Above a welding robot's forearm, a laser conduit slides through two plastic guide rings. Something has to carry the rings out in front of the wire feeder's bracket.

- Bracket: a flat tongue with two M5 threads, 40 mm apart. The first is the datum, and x runs forward past the second. The tongue ends at x = 56.
- Rings: at x = 196 and x = 406, each on one M5 screw from above, with a foot 20 mm long and 26 wide.
- The rings' feet sit 20 mm above the tongue.
- Each ring may be pulled by 50 N, up, down or sideways.
- Spatter and fume; 240 pieces a year.

A straight beam with four holes is all this needs, so I drew it as solid 20 x 20 mm bar in 6063-T6, sawn to length and anodised. The height matches the ring seats. The rail weighs 0.47 kg. Two side slots round a solid core would save 0.12 kg of that, but such a section isn't a stock one: standard profiles have a bore down the middle, and most have slots on all four sides, where the rings' threads would start in air. Nothing would use the slots either.

The length is 440 mm, with 16 mm behind the first screw and 18 beyond the last ring's screw. Two 5.5 mm holes go right through for the bracket's screws. Two M5 threads, 11 mm deep, take the rings.

If both rings are pulled upward, the second bracket screw sees 50 x (0.156 + 0.366) = 26 N m. The hole weakens the bar there, and the stress is about 27 MPa, or 20 with a sideways pull, far below the alloy's yield. With both rings pulled sideways at their middles, 30 mm above their feet, the front ring moves about 1.2 mm against the bracket, 1.1 by bending and 0.1 by twist, which a sliding conduit doesn't notice. With the two side slots the stresses would be 30 and 33 MPa, and the movement about 2.2 mm.

CAD program (CadQuery, mm):

```python
"""Conduit rail, sawn from solid square bar. x = 0 is its rear end, 16 behind the brief's datum; z = 0 is its mid-height, 10 above the tongue.
RAIL_SCREWS and RAIL_START are measured on the tongue, from its bend."""

import cadquery as cq

PITCH = {3: 0.5, 4: 0.7, 5: 0.8, 6: 1.0, 8: 1.25, 10: 1.5, 12: 1.75, 16: 2.0}
CLEAR = {3: 3.4, 4: 4.5, 5: 5.5, 6: 6.6, 8: 9, 10: 11, 12: 13.5, 16: 18}


def drilled(body, points, d, depth=None):
    return body.faces(">Z").workplane(origin=(0, 0, 0)).pushPoints(points).hole(d, depth)


def tap_drill(size):
    return round((size - PITCH[size]) * 20 + 0.01) / 20


def tapped(body, points, size, depth):
    """Blind threads, drilled three pitches deeper."""
    body = drilled(body, points, size, depth)
    return drilled(body, points, tap_drill(size), depth + 3 * PITCH[size])


RAIL_SCREWS = [(30, 27), (70, 27)]
RAIL, RAIL_L, RAIL_START = 20, 440, 14
HOLDER_AT = [(212, 0), (422, 0)]

rail = cq.Workplane("XY").box(RAIL_L, RAIL, RAIL, centered=(False, True, True))
rail = drilled(rail, [(x - RAIL_START, 0) for x, _ in RAIL_SCREWS], CLEAR[5])
rail = tapped(rail, HOLDER_AT, 5, 11)

result = rail
```
